- Carries a 1.5 t robot arm on a concrete floor and lets a fork truck move the whole machine.
- Datum: centre of the top face, z up, x forward. The robot's base, 1,000 mm across, stands on this face.
- Base bolts: eight M24 at (±331, ±331) and (±234, ±405). Two locating pins with 12 mm shanks at (0, ±468).
- A connector box hangs behind x = −440, 552 mm wide and down to z = −50.
- A drain hose comes down from the base's centre and must end at an M16 × 1.5 coupling that can be reached from the side.
- Truck tines: up to 90 × 45 mm, 342 mm between centres, entering along x.
- Floor: M20 anchors and grout. Room: a 1,350 mm square.
- Worst load, in a crash: 35 kNm of tilt or 25 kNm of twist.
- Chips and coolant. 1,500 a year.

The load runs from one bolt circle down to a wider one, so the frame is an open ring: a 14 mm wall round an 810 mm bore, between a top flange and a foot. Grey iron, sand-cast, suits this bulky shape, which works mostly in compression.

The foot is 1,140 mm across and 26 thick. Its eight anchors stand on 1,070 mm, at (±398, ±358) and (±165, ±509). Evenly spaced, the worst one would take only 4 × 35 / (8 × 1.07) = 16 kN, but one would lie at (−535, 0), under the connector box, which leaves 109 mm over the foot: it couldn't be drilled or set once the machine stands in place. Half a step round, four would land in the tunnels for the tines. So all eight stand toward the sides, at least 82 mm clear of the box's ends, and can be drilled through the foot. The squares of their distances add up to 0.742 m² along x and 1.548 m² along y, so 35 kNm pulls up to 35 × √((0.398 / 0.742)² + (0.358 / 1.548)²) = 20 kN on the worst one. The top flange is 30 mm thick, so the M24 threads run right through it.

Two tunnels of 104 × 66 mm with 23 mm walls take the tines. They stop at the bore, which stays open for the drain hose. The rear of the top flange is cut flat at x = −437 for the connector box. Four 8 mm holes in the foot vent the grout. Only the top is faced; it is then drilled, as are the foot and the coupling's port.

CAD program (CadQuery, mm):

```python
"""Floor frame."""

import math
import cadquery as cq

FRAME_H = 185
FOOT_R, FOOT_T, FRAME_BORE_R, FRAME_WALL, FRAME_TOP_T = 570, 26, 405, 14, 30
LIFT_POCKET, LIFT_HOLE, LIFT_X, LIFT_Y = (150, 112), (104, 66), 596, 171  # two parallel ways for the tines of a fork truck
BASE_R = 500
PAD_X = -440


def polar(radius, angle):
    return radius * math.cos(math.radians(angle)), radius * math.sin(math.radians(angle))


def bolt_circle(d, count, start=0):
    return [polar(d / 2, start + 360 * k / count) for k in range(count)]


def corners(width, height, x=0, y=0):
    return [(x + i * width / 2, y + j * height / 2) for i, j in ((1, 1), (-1, 1), (-1, -1), (1, -1))]


BASE_BOLTS = [spot for angle in (45, 60) for spot in corners(*polar(936, angle))]  # on a 936 mm circle
BASE_DOWELS = bolt_circle(936, 2, 90)
LOCATING_SHANK = (12, 12)
ANCHORS = [spot for angle in (42, 72) for spot in corners(*polar(1070, angle))]  # clear of the connector box and of the tines' ways
GROUT_VENTS = corners(500, 956)


def lift_ways(size, radius):
    """Two rounded bars along x, where the tines go."""
    return (
        cq.Workplane("XY", origin=(0, 0, LIFT_POCKET[1] / 2 - FRAME_H))
        .pushPoints([(0, -LIFT_Y), (0, LIFT_Y)])
        .box(2 * LIFT_X, *size)
        .edges("|X")
        .fillet(radius)
    )


wall_r, foot_z = FRAME_BORE_R + FRAME_WALL, FOOT_T - FRAME_H

frame = (
    cq.Workplane("XZ")
    .moveTo(FRAME_BORE_R, -FRAME_H)
    .lineTo(FOOT_R, -FRAME_H)
    .lineTo(FOOT_R, foot_z - 10)
    .tangentArcPoint((-10, 10))
    .lineTo(wall_r + 14, foot_z)
    .tangentArcPoint((-14, 14))
    .lineTo(wall_r, -FRAME_TOP_T - 14)
    .tangentArcPoint((14, 14))
    .lineTo(BASE_R - 6, -FRAME_TOP_T)
    .tangentArcPoint((6, 6))
    .lineTo(BASE_R, 0)
    .lineTo(FRAME_BORE_R, 0)
    .close()
    .revolve(360, (0, 0), (0, 1))
)

# room for the connector box
frame = frame.cut(
    cq.Workplane("XY", origin=(PAD_X + 3 - 50, 0, 0)).box(100, 2 * BASE_R, 2 * FRAME_TOP_T + 20)
)

bore = cq.Workplane("XY", origin=(0, 0, -FRAME_H)).circle(FRAME_BORE_R).extrude(FRAME_H)
frame = frame.union(lift_ways(LIFT_POCKET, 16)).cut(bore).cut(lift_ways(LIFT_HOLE, 10))

# anchor holes and grout vents in the foot, bolt holes in the top
foot = cq.Workplane("XY", origin=(0, 0, foot_z))
top = cq.Workplane("XY")
frame = frame.copyWorkplane(foot).pushPoints(ANCHORS).hole(24, FOOT_T + 1)
frame = frame.copyWorkplane(foot).pushPoints(GROUT_VENTS).hole(8, FOOT_T + 1)
frame = frame.copyWorkplane(top).pushPoints(BASE_BOLTS).hole(24, FRAME_TOP_T + 7)

# reamed dowel holes, with the end of the drill that goes first
dowel_d, dowel_depth = LOCATING_SHANK[0], LOCATING_SHANK[1] + 2
drill_d, drill_depth = dowel_d - 0.2, dowel_depth + 1
dowel_hole = (
    cq.Workplane("XZ")
    .polyline([
        (0, 1),
        (dowel_d / 2, 1),
        (dowel_d / 2, -dowel_depth),
        (drill_d / 2, -dowel_depth),
        (drill_d / 2, -drill_depth),
        (0, -drill_depth - 0.3 * drill_d),
    ])
    .close()
    .revolve(360, (0, 0), (0, 1))
)
for x, y in BASE_DOWELS:
    frame = frame.cut(dowel_hole.translate((x, y, 0)))

# where the sump's drain hose ends
cock = cq.Workplane("XZ", origin=(0, -wall_r - 1, -75))
frame = frame.copyWorkplane(cock).pushPoints([(0, 0)]).hole(16, FRAME_WALL + 6)

result = frame
```
